The connector box on a robot's base is closed by two sheet covers, edge to edge, on one flat steel frame. The joint must keep out water jets. The datum is the middle of the seam between the covers.

- Frame: 372 mm wide, reaching 196 mm above the seam and 156 mm below. Its windows are 328 mm wide, from 20 to 174 mm above and from 20 to 134 mm below.
- The seam is a 2 mm gap over the frame's bar.
- Screws: rows of five at 0, ±89.5 and ±179 mm, 10 mm to each side of the seam and 7 mm inside the top and bottom edges. One more stands at each side of each cover, midway between its rows. Sealing washers under the heads keep water out of the screw holes.
- Round each screw a spacer, 7 mm across, holds the covers 2 mm off the frame.
- The covers come off for service; the seal should stay on the frame.
- 0 to 55 °C, 1,500 a year.

Water jets find joints in a seal, so this one has none: a single piece with both windows, instead of strips that meet at corners and at the seam.

It is cut on a steel-rule die from closed-cell EPDM foam. At 1,500 a year the die pays, and all 24 holes come out in one stroke. A self-adhesive back keeps the gasket on the frame when a cover is lifted.

- Thickness 3 mm: the 2 mm spacers stop the covers there, so the foam is always squeezed by a third, however hard the screws are turned.
- It covers the frame's full width. Along the sides that is 22 mm, which leaves 11.5 mm of unbroken foam inside the screw holes.
- The holes are 7 mm, to fit the spacers.
- On the bar, 6.5 mm of foam lie between each row of holes and the window.

The part in FreeCAD (millimetres):

```python
"""Box gasket. Drawn at its free thickness, from the frame's face at z = 0. The origin is the middle of the frame's outline; the middle of the seam lies at y = -20."""

import FreeCAD as App
import Part
from FreeCAD import Vector

BOX = (340, 320, 144)
PANEL_HEIGHT = 140


def slab(x0, x1, y0, y1, radius, z0, z1):
    """An oblong outline with rounded corners, drawn from z0 to z1."""
    y0, y1 = sorted((y0, y1))
    body = Part.makeBox(x1 - x0, y1 - y0, z1 - z0, Vector(x0, y0, z0))
    upright = [e for e in body.Edges if e.BoundBox.ZLength > (z1 - z0) / 2]
    return body.makeFillet(radius, upright)


BOX_FRAME_OUT, BOX_FRAME_INSIDE, BOX_FRAME_BAR, BOX_FRAME_EDGE = 16, 6, 40, 7
GASKET = 3
SPACER = (7, 4.3, 2)
FRAME_X, FRAME_Y, SEAM_AT = BOX[0] / 2 + BOX_FRAME_OUT, BOX[1] / 2 + BOX_FRAME_OUT, PANEL_HEIGHT - BOX[1] / 2
LID = 1
PANEL = -1


def cover_screws(side):
    out, rows = FRAME_X - BOX_FRAME_EDGE, (SEAM_AT + side * BOX_FRAME_BAR / 4, side * (FRAME_Y - BOX_FRAME_EDGE))
    return [*((k * out / 2, y) for y in rows for k in range(-2, 3)), *((x, sum(rows) / 2) for x in (-out, out))]


FRAME_SCREWS = cover_screws(LID) + cover_screws(PANEL)

frame = slab(-FRAME_X, FRAME_X, -FRAME_Y, FRAME_Y, BOX_FRAME_EDGE, 0, GASKET)
windows = [
    slab(
        BOX_FRAME_INSIDE - BOX[0] / 2, BOX[0] / 2 - BOX_FRAME_INSIDE,
        SEAM_AT + side * BOX_FRAME_BAR / 2, side * (BOX[1] / 2 - BOX_FRAME_INSIDE),
        6, -1, GASKET + 1,
    )
    for side in (LID, PANEL)
]
holes = [Part.makeCylinder(SPACER[0] / 2, GASKET + 2, Vector(x, y, -1)) for x, y in FRAME_SCREWS]

gasket = frame.cut(windows + holes)

result = gasket
Part.show(result)
```
